This block closes the rod end of a robot's hydropneumatic balancing cylinder and links its oil room to two gas accumulators. On the cylinder's axis, a barrel of 76 mm outside and 60 mm bore enters 12 mm deep from the rear, and a gland with a 60.54 mm spigot, 14 mm long, enters from the front and is held by six M8 screws on radius 41; the accumulators, 130 mm thick with M18 × 1.5 studs, lie back along the barrel, one on each side, and a gauge, a filling coupling and a bleed plug have M10 × 1 threads. Oil at 150 to 210 bar cycles with every sack and pushes the gland outward with up to 39 kN; 400 blocks are made a year.

The barrel must hold 39 kN without threads in its thin wall, so it is welded in, and the block is S355, which welds well. The barrel's seat centres it; the gland's bore is finished afterwards, so welding can't distort it.

The accumulators set the length. Beside the barrel they need 38 + 65 mm, and 3 mm of air puts their ports at 106 mm from the axis. The block ends at 124 mm on both sides.

It is 50 mm thick. One 8.5 mm gallery from each end crosses an accumulator port and opens into the bore 28 mm from the rear face. The gland's spigot reaches down only to 36 mm, so it never covers them. The gallery mouths are tapped, one for the filling coupling and one for a plug.

In the middle the block is 104 mm wide, to keep steel around the M8 threads; each carries 6.5 kN. Toward the ends it narrows to 60 mm. Flat bar is milled to this outline.

The model, in CadQuery:

```python
"""Manifold."""

import cadquery as cq

LEAD_IN = 0.8


def tapped(mouths, d, depth, pitch):
    """Cutters for tapped holes that run into the piece, against the normal of the workplane."""
    r = d / 2
    core, floor = r - pitch / 2, depth + 2 * pitch
    tool = (
        cq.Workplane("XZ")
        .polyline([(0, 0), (r, 0), (r, -depth), (core, -depth), (core, -floor), (0, -floor - 0.6 * core)])
        .close()
        .revolve(360, (0, 0), (0, 1))
        .val()
    )
    return mouths.eachpoint(lambda spot: tool.moved(spot), True)


BORE = 60
MANIFOLD_T = 50
MANIFOLD_END = 124
MANIFOLD = [(-30, -MANIFOLD_END), (30, -MANIFOLD_END), (30, -62), (52, -30), (52, 30), (30, 62),
            (30, MANIFOLD_END), (-30, MANIFOLD_END), (-30, 62), (-52, 30), (-52, -30), (-30, -62)]

# barrel seat below, gland seat above, each with a lead-in
manifold = (
    cq.Workplane("XY")
    .polyline(MANIFOLD)
    .close()
    .extrude(MANIFOLD_T)
    .faces("<Z")
    .workplane(origin=(0, 0, 0))
    .cboreHole(BORE + 0.6, 76.05, 12)
    .faces("<Z or >Z")
    .edges("%CIRCLE")
    .chamfer(LEAD_IN)
)

# corners of the outline
manifold = (
    manifold.edges("|Z")
    .filter(lambda e: abs(abs(e.Center().y) - 62) < 0.1)
    .fillet(20)
    .edges("|Z")
    .edges("<X or >X")
    .fillet(30)
    .edges("|Z")
    .edges("<Y or >Y")
    .fillet(12)
)

# gland screws
gland_taps = cq.Workplane("XY", origin=(0, 0, MANIFOLD_T)).polarArray(41, 0, 360, 6)
manifold = manifold.cut(tapped(gland_taps, 8, 16, 1.25))

# galleries, each with a plug M10x1
for plane, side in (("XZ", -1), ("ZX", 1)):
    gallery = cq.Workplane(plane, origin=(0, side * MANIFOLD_END, 28))
    manifold = manifold.cut(tapped(gallery, 10, 12, 1))
    manifold = manifold.cut(gallery.circle(8.5 / 2).extrude(-(MANIFOLD_END - BORE / 2 + 1)))

# accumulator ports M18x1.5
vessel_ports = cq.Workplane("YX").pushPoints([(-106, 0), (106, 0)])
manifold = manifold.cut(tapped(vessel_ports, 18, 20, 1.5))

# gauge port M10x1
manifold = manifold.cut(tapped(cq.Workplane("ZY", origin=(-30, 88, 28)), 10, 24, 1))

# bleed plug M10x1
manifold = manifold.cut(tapped(cq.Workplane("ZY", origin=(-52, 0, 21)), 10, 20, 1))

result = manifold
```
